Four fan modules slide into the front of a rack server, between upright dividers. Design the wall behind them.

Datum: x from the first divider's middle, y rearward from the rack posts, z up from the server's underside.

- Dividers: 1.5 mm thick, at x = 0, 86, 172, 258 and 344. Each has a notch from y = 59.5 to 61.2 for the wall, closed above z = 72.
- Floor: 1 mm sheet, with slots of 6.2 x 1.7 mm for the wall, from y = 59.5 to 61.2, their middles 30 mm to each side of each fan's middle. Free height up to z = 84.
- Fans: midway between dividers, middle at z = 42.5, bore 76.4 mm, hub 38 mm. Air must pass.
- Each module stops with its four 7.6 mm screw heads at y = 59.6, 35.75 mm to each side of the fan's middle and above and below it. Hand push: 50 N.
- Its plug, 12 x 6 mm, passes rearward at z = 13, below the fan's middle, and ends at y = 72. Upside down it arrives at z = 72, and must be blocked.
- 3,000 a year.

The wall has to stop the modules yet let their air through, so it is one flat sheet with windows. I use 1.5 mm galvanised steel, punched on a turret, with no bends. Eight 6 mm tabs enter the floor and are laser-welded there.

Each fan gets two windows of 28 x 62 mm. Together they open 3,472 mm², but their corners lie outside the bore and their inner edges over the hub. About 2,480 mm² faces the fan's own annulus of 3,450 mm², so air passes, but the wall covers 28% of the annulus. The strips left above and below catch the screw heads.

Between the windows stands a 20 mm web. Low down it has a 14 x 8 mm hole, 1 mm clear of the plug all round. At z = 72 it is solid, so a reversed plug stops there and the module stands 12 mm out. A hard shove would flex the web, which I accept.

Slots 1.7 mm wide, open at the top from z = 72, let the dividers cross the wall. At the two ends they become corner notches.

CAD program (CadQuery, mm):

```python
"""Fan wall. A beam across the floor. It stops the fans, and the plug of one that is upside down.

Here x = 0 is the server's middle; the first divider's middle, the brief's datum, is at x = -138."""

import cadquery as cq

T = 1
FAN_PITCH, FAN_Z = 86, 42.5
FAN_X = [-95 + FAN_PITCH * i for i in range(4)]
DIVIDER_X = [FAN_X[0] + FAN_PITCH * (i - 0.5) for i in range(5)]
DIVIDER_T = 1.5
TAB = 6
TAB_SLOT = 1.7
FAN_DEPTH = 56
GUARD_T = 0.8
FAN_REAR = GUARD_T + FAN_DEPTH
CLIP_T = 0.6
PLUG_W = 12
PLUG_H = 6
PLUG_Z = -29.5
FAN_SCREW_H = 2.2
FAN_WALL_Y, FAN_WALL_TOP, HALVING_Z = FAN_REAR + CLIP_T + FAN_SCREW_H, 83.8, 72
FAN_WALL_TABS = [x + s * 30 for x in FAN_X for s in (-1, 1)]
WINDOW_X, WINDOW_Z = (10, 38), (14, 76)
SIDES = (-1, 1)


def blocks(points, width, height):
    """Boxes through the thickness of the wall, centred on the (x, z) points."""
    return (
        cq.Workplane("XZ", origin=(0, FAN_WALL_Y, 0))
        .pushPoints(points)
        .rect(width, height)
        .extrude(-DIVIDER_T)
    )


beam = blocks(
    [((DIVIDER_X[0] + DIVIDER_X[-1]) / 2, (T + FAN_WALL_TOP) / 2)],
    DIVIDER_X[-1] - DIVIDER_X[0] + TAB_SLOT,
    FAN_WALL_TOP - T,
)
tabs = blocks([(x, T / 2) for x in FAN_WALL_TABS], TAB, T)
halvings = blocks(
    [(x, (HALVING_Z + FAN_WALL_TOP) / 2) for x in DIVIDER_X],
    TAB_SLOT,
    FAN_WALL_TOP - HALVING_Z,
)
plugs = blocks([(x, FAN_Z + PLUG_Z) for x in FAN_X], PLUG_W + 2, PLUG_H + 2)
windows = blocks(
    [(x + s * sum(WINDOW_X) / 2, sum(WINDOW_Z) / 2) for x in FAN_X for s in SIDES],
    WINDOW_X[1] - WINDOW_X[0],
    WINDOW_Z[1] - WINDOW_Z[0],
)

result = beam.union(tabs).cut(halvings).cut(plugs).cut(windows)
```
